Please design the ring that surrounds one propeller of a small indoor drone. It guards people and adds lift. One design must serve all four corners: 8,000 a year.

Datum is the motor's axis, at the top face of the 3 mm thick arm on which the ring stands. The arm runs from the body out past the motor. It has 2.2 mm holes 39.5 mm from the axis: one straight outward, two at 11° either side of straight inward.

The propeller is 76.2 mm across, and its blades run between 12 and 22 mm up. Three motor wires, each up to 2.5 mm thick, lie on the arm toward the body and are soldered there; the ring must come off without cutting them. Stay within 45.2 mm of the axis, as the body is just outside.

Expect knocks of 30 N at the outer fixing, and hirers who fly into walls.

At 8,000 a year a mould pays, and ABS is tough enough to take knocks at a 1.2 mm wall.

The throat is 78.9 mm at the top and narrows downward by 0.6° of draft, which leaves the blade tips 1.2 to 1.3 mm. A close gap makes the duct useful. Above it the inlet flares at 5.3 mm radius to a lip 44.9 mm from the axis, just inside the limit.

Three bosses, 6 mm across at the foot, sit over the arm's holes. They stand out on both sides of the wall, so they reach inside the propeller's circle, and I stop them at 8.8 mm, under the blades. Pilot holes of 1.6 mm, 6 mm deep, let an M2 × 8 form its own thread over 5 mm.

The outer halves of the bosses are hidden under the lip, so the mould needs two slides. Between the paired bosses the wall is cut away 3 mm high and 9 mm wide; open at the foot, it lifts off over the wires.

The model, in CadQuery:

```python
"""Duct."""

from math import cos, radians, sin, tan
import cadquery as cq

DUCT_WALL = 1.2
THROAT_D, DUCT_DRAFT = 78.9, 0.6  # round a 3-inch (76.2 mm) propeller
THROAT_H, FLARE_R, FLARE_ANGLE = 24.3, 5.3, 85
BEAD_H, BEAD_OUT, FOOT_LAND = 2, 0.25, 0.6
BOSS_CIRCLE_R, BOSS_SPREAD = 39.5, 11  # one boss over the arm's tip, a pair over its root
BOSS_ANGLES = (0, 180 - BOSS_SPREAD, 180 + BOSS_SPREAD)
BOSS_D, BOSS_SHANK_H, BOSS_H, BOSS_DRAFT, BOSS_BLEND = 6, 4, 8.8, 1.5, 0.5
PILOT_D, PILOT_DEPTH, PILOT_MOUTH = 1.6, 6, 0.3
WIRE_GATE_H = 3  # the motor's three wires leave between the paired bosses
BOSSES = [(BOSS_CIRCLE_R * cos(radians(a)), BOSS_CIRCLE_R * sin(radians(a))) for a in BOSS_ANGLES]


def duct_wall():
    """The wall's section as (radius, height): foot, throat and the two sides of the lip."""
    throat, lean = THROAT_D / 2, tan(radians(DUCT_DRAFT))
    centre = cq.Vector(throat + FLARE_R, THROAT_H)
    out = cq.Vector(-cos(radians(FLARE_ANGLE)), sin(radians(FLARE_ANGLE)))
    return (
        cq.Vector(throat - THROAT_H * lean, 0),
        cq.Vector(throat, THROAT_H),
        centre + out * FLARE_R,
        centre + out * (FLARE_R - DUCT_WALL),
    )


def pilot_holes():
    """The room that the three round-nosed core pins leave in the bosses."""
    pin = (
        cq.Workplane("XZ")
        .lineTo(PILOT_D / 2 + PILOT_MOUTH, 0)
        .lineTo(PILOT_D / 2, PILOT_MOUTH)
        .lineTo(PILOT_D / 2, PILOT_DEPTH - BOSS_BLEND)
        .tangentArcPoint((PILOT_D / 2 - BOSS_BLEND, PILOT_DEPTH), relative=False)
        .lineTo(0, PILOT_DEPTH)
        .close()
        .revolve(360, (0, 0, 0), (0, 1, 0))
    )
    return cq.Workplane("XY").pushPoints(BOSSES).eachpoint(lambda loc: pin.val().moved(loc))


foot, throat, lip_top, lip_under = duct_wall()
wall = cq.Vector(DUCT_WALL, 0)
bead_top = foot + (throat - foot) * (BEAD_H / THROAT_H) + wall
shank_r = BOSS_D / 2 - BOSS_SHANK_H * tan(radians(BOSS_DRAFT))
shank_dir = cq.Vector(shank_r - BOSS_D / 2, BOSS_SHANK_H).normalized()

boss = (
    cq.Workplane("XZ")
    .moveTo(0, BOSS_H)
    .lineTo(0, 0)
    .lineTo(BOSS_D / 2, 0)
    .lineTo(shank_r, BOSS_SHANK_H)
    .spline(
        [(0, BOSS_H)],
        tangents=[shank_dir * 1.3, cq.Vector(-0.9, 0)],
        scale=False,
        includeCurrent=True,
    )
    .close()
    .revolve(360, (0, 0, 0), (0, 1, 0))
)
bosses = cq.Workplane("XY").pushPoints(BOSSES).eachpoint(lambda loc: boss.val().moved(loc))

wire_gate = (
    cq.Workplane("XY")
    .polyline([(0, 0)] + [(2 * x, 2 * y) for x, y in BOSSES[1:]])
    .close()
    .extrude(WIRE_GATE_H)
)

duct = (
    cq.Workplane("XZ")
    .moveTo(foot.x + FOOT_LAND, 0)
    .lineTo(foot.x, foot.y)
    .lineTo(throat.x, throat.y)
    .radiusArc(lip_top, FLARE_R)
    .sagittaArc(lip_under, DUCT_WALL / 2)
    .radiusArc(throat + wall, DUCT_WALL - FLARE_R)
    .lineTo(bead_top.x, bead_top.y)
    .threePointArc((bead_top.x + BEAD_OUT, bead_top.y - BEAD_H / 3), (foot.x + FOOT_LAND, 0))
    .close()
    .revolve(360, (0, 0, 0), (0, 1, 0))
    .cut(wire_gate)
    .union(bosses)
)
duct = (
    duct.edges()
    .filter(lambda e: e.geomType() == "BSPLINE" and abs(e.positionAt(0.5).z - WIRE_GATE_H) > 0.01)
    .fillet(BOSS_BLEND)
    .cut(pilot_holes())
)

result = duct
```
